A planetary reducer is open at its motor end. This piece closes it and lines the motor up with the gears.

It has to meet:
- an acetal housing with a round seat 5.2 mm in diameter and 0.8 mm deep, true to the ring gear, covered afterwards by a flat motor plate;
- the motor's bronze pilot, 2.4 mm in diameter, which enters 0.7 mm from the plate's side;
- the motor's pinion, 1.5 mm over its teeth, which passes through;
- three nylon planets that may rub on its inner face, 2 mm across on a 1.5 mm orbit radius.

It must stay in place by itself while the gears are tried, before the motor is fitted. Loads are slight. 200,000 a year, greased.

Centring is the main task, so rim and bore are formed in the same half of the mould and run true to each other. Acetal is chosen because the nylon planets may rub on the inner face.

The rim is 5.23 mm, 0.03 mm tight in its seat, which keeps the piece in while the gears are turned by hand. The bore is moulded at 2.42 mm, 0.02 mm over the pilot. Pressed into the housing, whose wall round the seat is about 0.8 mm thick, it closes by about 0.007 mm: with the 0.013 mm of play that is left, the pilot still enters freely and the pinion stays close to centre. A bore this wide lets the pinion pass and still leaves a face under most of each planet. At 0.8 mm thick, it fills the seat flush with the plate.

A gate stub on the rim would push the disc off centre. The rim therefore has a flat 2.0 mm from the axis, 0.6 mm inside the seat, and the gate is there. Small lead-ins on the inner rim edge and the bore's outer end help both fits start.

The part in FreeCAD (millimetres):

```python
"""Gear spacer. Its face on z = 0 lies toward the planets; the motor's pilot enters from the other."""

import math

import FreeCAD as App
import Part
from FreeCAD import Vector

FINE_LEAD_IN = 0.1  # where a wall or a guide has no room for more
SPACER_FLAT_R = 2.0
SPACER_D, SPACER_T, SPACER_GRIP, PILOT_PLAY = 5.2, 0.8, 0.03, 0.02  # the spacer shuts the gears in, and centres the motor on the ring
MOTOR_BUSH_D = 2.4


def gated_disc(d, flat_r):
    """A circle with a flat, where the stub of a gate touches nothing."""
    y = math.sqrt((d / 2) ** 2 - flat_r ** 2)
    low, high = Vector(-flat_r, -y, 0), Vector(-flat_r, y, 0)
    arc = Part.Arc(low, Vector(d / 2, 0, 0), high).toShape()
    flat = Part.LineSegment(high, low).toShape()
    return Part.Face(Part.Wire([arc, flat]))


bore_r = (MOTOR_BUSH_D + PILOT_PLAY) / 2
spacer = Part.makeCylinder((SPACER_D + SPACER_GRIP) / 2, SPACER_T)
spacer = spacer.makeChamfer(FINE_LEAD_IN, [e for e in spacer.Edges if e.BoundBox.ZMax < SPACER_T / 2])
spacer = spacer.common(gated_disc(SPACER_D + 2 * SPACER_GRIP, SPACER_FLAT_R).extrude(Vector(0, 0, SPACER_T)))

sink_depth = FINE_LEAD_IN / math.tan(math.radians(60 / 2))
spacer = spacer.cut(Part.makeCylinder(bore_r, SPACER_T))
spacer = spacer.cut(Part.makeCone(bore_r, bore_r + FINE_LEAD_IN, sink_depth, Vector(0, 0, SPACER_T - sink_depth)))

result = spacer.removeSplitter()
Part.show(result)
```
